Between an air cylinder and its flat screwed cover, one static seal must hold 8 bar, pass air from one drilling into the cylinder and keep a second drilling shut off from it. From the centre of the joint, the oval mouth measures 32.8 x 23.8 mm, the feeding hole is 1.8 in diameter at 13.7, -11.2, the hole to be shut is 1.8 at -14, -11.6, and M3 cover screws pass at ±10.7, ±15. A channel in the cover, 1.6 wide and 2.7 deep, leads from the feeding hole to 9, -5, inside the mouth. The faces meet metal to metal; the cover can have a groove 1.2 wide and 1 deep along any line that you choose between mouth and screws, and the fitter must not be able to lay the seal in wrongly. Some 4,000 are needed each year.

One ring does all three jobs. It runs round the mouth on a middle line of 33.7 x 24.7 mm, with an eye round each hole. The eye at the feeding hole is open toward the cylinder, over the cover's channel, so air passes. The other is closed and shuts its hole off.

The strand is 0.8 mm wide and 1.25 mm high. In a groove 1 mm deep it is squeezed by 20 percent, and its 1.0 mm² fills 83 percent of the groove's 1.2 mm², so the cover still closes metal to metal. Its inner edge just clears the mouth.

A short tab at X 4 points to the rear. With it, the seal drops into its groove one way up only.

Strands this narrow would tear and distort under a cutting die, so the ring is moulded in nitrile rubber.

CAD program (build123d, mm):

```python
"""Cover seal. A ring with two eyes, drawn as moulded. It passes the air of port A and shuts the riser of port B."""

from build123d import *

BORE = (32, 23, 8.5)  # polished to Ra 0.4
AIRWAY_D = 1.8
RISER_A, RISER_B = (13.7, -11.2), (-14, -11.6)  # A feeds the cylinder, B is the hole to be shut
GASKET_MIDDLE, GASKET_WIDTH, GASKET_T = 0.85, 0.8, 1.25  # its middle line lies so far outside the bore
TAB_X, TAB_END = 4, 14.5  # the seal's tab lets it into its groove one way up only
FEED_END = (9, -5)


def grown(oval, by):
    """An oval that is larger by so much a side."""
    length, width, radius = oval
    return length + 2 * by, width + 2 * by, radius + by


def feed_groove(width):
    """The way of the air from the riser of port A into the cylinder."""
    with BuildSketch() as groove:
        SlotCenterPoint((Vector(RISER_A) + Vector(FEED_END)) / 2, RISER_A, width)
    return groove.sketch


def eye_d(width):
    """Across an eye of the cover seal, or of its groove, by the strand's width."""
    return AIRWAY_D + GASKET_WIDTH + width


def gasket_plan(width):
    """The cover seal or its groove: a ring round the bore, an eye round each riser, and a tab."""
    with BuildSketch() as plan:
        RectangleRounded(*grown(BORE, GASKET_MIDDLE + width / 2))
        with Locations((TAB_X, 0)):
            SlotCenterPoint((0, TAB_END / 2), (0, TAB_END), width)
        RectangleRounded(*grown(BORE, GASKET_MIDDLE - width / 2), mode=Mode.SUBTRACT)
        with Locations(RISER_A, RISER_B):
            Circle(eye_d(width) / 2)
    return plan.sketch


def gasket_window():
    """What the cover seal leaves open: the cylinder with the way from riser A, and the eye that shuts riser B."""
    with BuildSketch() as window:
        RectangleRounded(*grown(BORE, GASKET_MIDDLE - GASKET_WIDTH / 2))
        add(feed_groove(AIRWAY_D))
        with Locations(RISER_B):
            Circle(AIRWAY_D / 2)
    return window.sketch


with BuildPart() as seal:
    with BuildSketch():
        add(gasket_plan(GASKET_WIDTH))
        add(gasket_window(), mode=Mode.SUBTRACT)
    extrude(amount=GASKET_T)

result = seal.part
```
